- Carries two motors of a racing quadcopter and ties them to its body. An identical piece, turned 180 degrees, meets it at y = 0.
- Datum: craft centre, this part's top face; nose toward −y.
- Motors, 24.5 mm across, at (±74.25, −74.25). Each has four M2 threads on a 12 mm circle, in line with x and y. A shaft end with a 4 mm clip drops 1.7 mm below each motor.
- Body plate on top, M2 threads at (±10.7, −19.1). Two 4 mm posts with M2 threads at (±12.75, −27).
- A key must reach a screw above (0, −18.03) from below.
- A 15 × 1.2 mm strap slides along x between this part and the body plate, centred on y = 0. A battery lies flat underneath.
- Load: 8 N up a motor in flight; 30 N up or down on one in a crash, with no bend left.
- A crash spare handled by the public: cheap, no splinters. 4,000 a year.

The 30 N push sets the section. Each arm is 7.07 × 3.5 mm, with a modulus of 14.4 mm³. Over the 67 mm from motor to root, and ignoring the brace, that gives 30 × 67 / 14.4 = 140 MPa. Aluminium 7075-T6 yields near 470 MPa, costs less than carbon laminate and leaves no splinters.

A brace 2 mm thick joins the arms into a triangle with the body. Windows take out metal between them. Along the arm, the pad's end reaches about 3 mm past the motor, so a post met in that direction strikes the plate before the motor. Straight ahead, toward −y, the motor stands up to 4 mm past the plate's edge, and a post, thin or thick, can strike the motor first.

The part is milled from sheet in two set-ups. From below come the holes and the four body countersinks, which keep screw heads out of the battery's way. From above come the outline, the thinner brace and a recess 1.5 mm deep for the strap. A 5 mm hole under each motor clears the clip, and a 2.2 mm hole admits the key.

The model, in CadQuery:

```python
"""Arm pair."""

import math
import cadquery as cq

M2_CLEAR = 2.2
SINK_D = 4.5  # ISO 10642 M2 head
ARM_REACH = 105
MOTOR_XY = ARM_REACH / math.sqrt(2)
ARM_T, BRACE_T = 3.5, 2
ARM_EDGE = 5  # the arm's edges lie this far either side of the diagonal, along y
RAMP_R = 1
WAIST_X = 15
SEAM = 0.1  # each arm pair ends this far short of the middle
BRACE_EDGE = [(0, -37, 46), (62, -75.3, 0)]  # x, y, corner radius
PAD_EDGE = [(64.5, -79.3, 0.8), (70.7, -84.3, 0.8), (82.8, -93, 0.8), (84.8, -72, 1.2), (78.5, -67.3, 0.8), (65, -60, 0)]
PAD_ARCS = [9, 24, -30, 10, 28]  # hollow between the cusps, crowned at the guard
ARM_SLOT = [(13.4, -39.7, 5.5), (14, -29.6, 5.5), (24.6, -29.6, 6), (65.5, -70.5, 1.5)]
TIP_WINDOW = [(75.3, -82.7, 1.1), (81.4, -88, 1.1), (82.6, -76.3, 1.1)]
NOSE_WINDOW = [(-8.5, -27.5, 3), (-7.5, -35, 4), (0, -37, 12), (7.5, -35, 4), (8.5, -27.5, 3)]
BRACE_RELIEF = [(20, -31, 4), (26, -33, 4), (57, -63.5, 4), (64.3, -67.5, 4), (63.3, -88, 4)]
STRAP_WAY = 17
MOTOR_PCD, SHAFT_RELIEF = 12, 5  # 12 mm motor pattern, M2
POST_X, POST_Y = 12.75, 27
FRAME_X, FRAME_Y = 10.7, 19.1
STACK = 25.5  # whoop board pattern, M2, turned 45 degrees
STACK_R = STACK / math.sqrt(2)


def round_corners(wire, corners):
    """A face within the wire, filleted at the (x, y, radius) corners."""
    face = cq.Face.makeFromWires(wire)
    for x, y, r in corners:
        if r:
            corner = min(face.Vertices(), key=lambda v: math.hypot(v.X - x, v.Y - y))
            face = face.fillet2D(r, [corner])
    return face


def rounded(corners):
    """A face from (x, y, radius) corners."""
    wire = cq.Wire.makePolygon([cq.Vector(x, y, 0) for x, y, _ in corners], close=True)
    return round_corners(wire, corners)


def both_sides(half):
    """Corners of the +x side, followed by their mirror images."""
    return half + [(-x, y, r) for x, y, r in reversed(half) if x]


def prism(face, height):
    """The face extruded along z."""
    return cq.Workplane(obj=cq.Solid.extrudeLinear(face, cq.Vector(0, 0, height)))


POSTS = [(sx * POST_X, sy * POST_Y) for sy in (-1, 1) for sx in (-1, 1)]
FRAME_BOLTS = [(sx * FRAME_X, sy * FRAME_Y) for sy in (-1, 1) for sx in (-1, 1)]
STACK_BOLTS = [(STACK_R, 0), (0, STACK_R), (-STACK_R, 0), (0, -STACK_R)]
FEET = [(MOTOR_PCD / 2, 0), (0, MOTOR_PCD / 2), (-MOTOR_PCD / 2, 0), (0, -MOTOR_PCD / 2)]
ARM_MOTORS = [(sx * MOTOR_XY, -MOTOR_XY) for sx in (-1, 1)]
ARM_HOLES = [(x + dx, y + dy) for x, y in ARM_MOTORS for dx, dy in FEET] + STACK_BOLTS[3:]  # the last lets a key reach a stack screw
ARM_SINKS = POSTS[:2] + FRAME_BOLTS[:2]


def arm_outline():
    brace_x, brace_y, _ = BRACE_EDGE[1]
    outline = (
        cq.Workplane("XY")
        .moveTo(*BRACE_EDGE[0][:2])
        .lineTo(brace_x, brace_y)
        .lineTo(*PAD_EDGE[0][:2])
    )
    for (x, y, _), r in zip(PAD_EDGE[1:], PAD_ARCS):
        outline = outline.radiusArc((x, y), r)
    outline = (
        outline.lineTo(WAIST_X, ARM_EDGE - WAIST_X)
        .lineTo(WAIST_X, -SEAM)
        .lineTo(-WAIST_X, -SEAM)
        .lineTo(-WAIST_X, ARM_EDGE - WAIST_X)
        .lineTo(-PAD_EDGE[-1][0], PAD_EDGE[-1][1])
    )
    for (x, y, _), r in zip(PAD_EDGE[-2::-1], PAD_ARCS[::-1]):
        outline = outline.radiusArc((-x, y), r)
    wire = outline.lineTo(-brace_x, brace_y).close().val()
    corners = [BRACE_EDGE[0], (brace_x, brace_y, 6), *PAD_EDGE, (WAIST_X, ARM_EDGE - WAIST_X, 8)]
    return round_corners(wire, both_sides(corners))


def arm_windows():
    sides = [rounded([(side * x, y, r) for x, y, r in window]) for side in (1, -1) for window in (ARM_SLOT, TIP_WINDOW)]
    return sides + [rounded(NOSE_WINDOW)]


def brace_relief():
    return rounded(both_sides(BRACE_RELIEF))


step = ARM_T - BRACE_T
relief = (
    prism(brace_relief(), 2 * step)
    .translate((0, 0, -step))
    .faces("<Z")
    .edges()
    .fillet(RAMP_R)
)

part = prism(arm_outline(), -ARM_T).cut(relief)
for window in arm_windows():
    part = part.cut(prism(window, -ARM_T))
part = part.cut(cq.Workplane("XY").box(4 * WAIST_X, STRAP_WAY, 2 * step))  # way for the strap
part = part.pushPoints(ARM_HOLES).hole(M2_CLEAR)
part = part.pushPoints(ARM_MOTORS).hole(SHAFT_RELIEF)

# no head stands out toward the battery
underside = cq.Plane(origin=(0, 0, -ARM_T), xDir=(1, 0, 0), normal=(0, 0, -1))
result = (
    part.copyWorkplane(cq.Workplane(underside))
    .pushPoints([(x, -y) for x, y in ARM_SINKS])  # y runs the other way seen from below
    .cskHole(M2_CLEAR, SINK_D, 90)
)
```
